- Seals the open end of a hollow wheel axle where the motor's leads come out, and keeps a tug on them from reaching the windings.
- Axle end: 12 mm bore with a 1 mm chamfer; outside 20 mm with flats 17 apart, which a clamp needs free.
- Passing through: three phase leads and one brake lead of 2.4 mm, one sensor cable of 3 mm, and a brake-release cable with a 3 mm sheath that should run on the bore's axis.
- The leads are threaded before their plugs are fitted.
- Grease on one side, damp on the other. Nothing moves in use.
- 1,200 a year.

One soft plug can do both jobs if the bore squeezes it onto the leads. It is moulded in NBR, which stands the grease.

The plug is 9 mm long and tapers from 12.6 to 12.4 mm, so the 12 mm bore compresses it by 0.4 to 0.6 mm. The holes are moulded at the leads' own diameters, and the squeeze closes them. The release cable takes the centre. The five leads sit round it on a 3.9 mm radius, which leaves at least 0.8 mm of rubber between any hole and its neighbour or the outside, but for the small chamfer at the end.

A flange 15 mm across and 2 mm thick stops the plug at the axle's end and stays inside the 17 mm flats. All holes run straight through, so plain pins in the mould form them.

The model, in build123d:

```python
"""Lead grommet. The axle's bore squeezes it onto the leads: it seals the hub and takes their pull."""

from build123d import *

AXLE_BORE = 12
BUNDLE_R, LEADS = 3.9, [(-52, 2.4), (0, 2.4), (52, 2.4), (170, 3), (250, 2.4)]  # in the axle, angle and diameter: three phases, Hall sensors, brake
SHEATH_D = 3


def outline(points, plane=Plane.XY):
    """A polygon; a third number rounds that corner, or chamfers it if it is negative."""
    with BuildSketch(plane) as sketch:
        Polygon(*[p[:2] for p in points], align=None)
        for x, y, size in (p for p in points if len(p) == 3):
            corner = sketch.vertices().sort_by_distance((x, y, 0))[0]
            fillet(corner, size) if size > 0 else chamfer(corner, -size)
    return sketch.sketch


def section(points):
    """Half a section, radius and height, to revolve about z."""
    return outline(points, Plane.XZ)


def around(radius, angles, z=0):
    return [Rot(0, 0, a) * Pos(radius, 0, z) for a in angles]


r = AXLE_BORE / 2 + 0.3
with BuildPart() as grommet:
    revolve(section([(0, -2), (7.5, -2), (7.4, 0), (r, 0), (r - 0.1, 9, -0.4), (0, 9)]), Axis.Z)
    for angle, d in LEADS:
        with Locations(*around(BUNDLE_R, [angle])):
            Cylinder(d / 2, 20, mode=Mode.SUBTRACT)
    Cylinder(SHEATH_D / 2, 20, mode=Mode.SUBTRACT)

result = grommet.part
```
